People step on the sheet covers of our robot track. This part holds one cover up from below, while the carriage's brackets sweep past underneath.

All sizes are from the track's middle, outward, and from the floor. It stands on a ledge at 292, with an M8 thread at 110 out. A gear rack's back lies at 98. The cover's underside is at 325, and its flat top ends at 285 out. Inward of 150 a second sheet, 2 thick, lies under the cover. An M5 screw at 125 holds both sheets.

The moving brackets fill the space from 173 outward, up to 309. Leave them at least 4 mm. A 100 kg person may stand right at the outer edge. There are 32 to a track, so 3,840 a year.

Between bracket and cover there are only 16 mm. Keeping 5 clear of the bracket leaves an arm 11 high, from 314 to 325. It reaches from 169 to 282 out, so a person at its tip gives 981 x 113 = 111,000 N mm. With the post 20 thick, the root sees 111,000 / (20 x 11² / 6) = 275 MPa. S235 would yield, so I take S355.

The profile is laser cut from 20 mm plate, and the arm's root has a 3 mm radius. The foot sits between 100 and 143 out, 2 clear of the rack and slanting away from the bracket. The top steps down by 2 where the second sheet lies.

The M8 hole is counterbored 9, so its head sinks under the sheets. The M5 thread is 12 deep. Both are machined from above in one set-up.

CAD program (CadQuery, mm):

```python
"""Near post."""

import cadquery as cq

PITCH = {3: 0.5, 4: 0.7, 5: 0.8, 6: 1, 8: 1.25, 10: 1.5, 12: 1.75, 16: 2, 20: 2.5, 22: 1.5, 24: 1.5, 30: 1.5}
CLEARANCE = {3: 3.4, 4: 4.5, 5: 5.5, 6: 6.6, 8: 9, 10: 11, 12: 13.5, 16: 17.5}
COUNTERBORE = {3: 6.5, 4: 8, 5: 10, 6: 11, 8: 15, 10: 18, 12: 20, 16: 26}

RACK_Z = 292
COVER_T = 2
COVER_TOP = 327
GUARD_YS = (-150, -63)
POST_T, POST_REACH, POST_UNDER, POST_IN, POST_TOP = 20, 282, 314, 169, COVER_TOP - COVER_T
NEAR_POST_Y = -125
NEAR_POST_BOLT = -110
NEAR_POST_OUTLINE = [
    (-100, RACK_Z), (-100, POST_TOP - COVER_T), (GUARD_YS[0] - 1, POST_TOP - COVER_T), (GUARD_YS[0] - 1, POST_TOP), (-POST_REACH, POST_TOP), (-POST_REACH, POST_UNDER),
    (-POST_IN, POST_UNDER), (-POST_IN, 305), (-143, RACK_Z)]


def pilot_depth(d, depth):
    """A blind tapped hole is drilled two and a half pitches deeper than its thread."""
    return depth + 2.5 * PITCH[d]


post = (
    cq.Workplane("YZ")
    .polyline(NEAR_POST_OUTLINE)
    .close()
    .extrude(POST_T / 2, both=True)
    .edges(cq.selectors.NearestToPointSelector((0, -POST_IN, POST_UNDER)))
    .fillet(3)
)

post = (
    post.copyWorkplane(cq.Workplane("XY", origin=(0, 0, POST_TOP - COVER_T)))
    .pushPoints([(0, NEAR_POST_BOLT)])
    .cboreHole(CLEARANCE[8], COUNTERBORE[8], 9)
    .pushPoints([(0, NEAR_POST_Y)])
    .hole(5 - PITCH[5], pilot_depth(5, 12))
    .pushPoints([(0, NEAR_POST_Y)])
    .hole(5, 12)
)

result = post
```
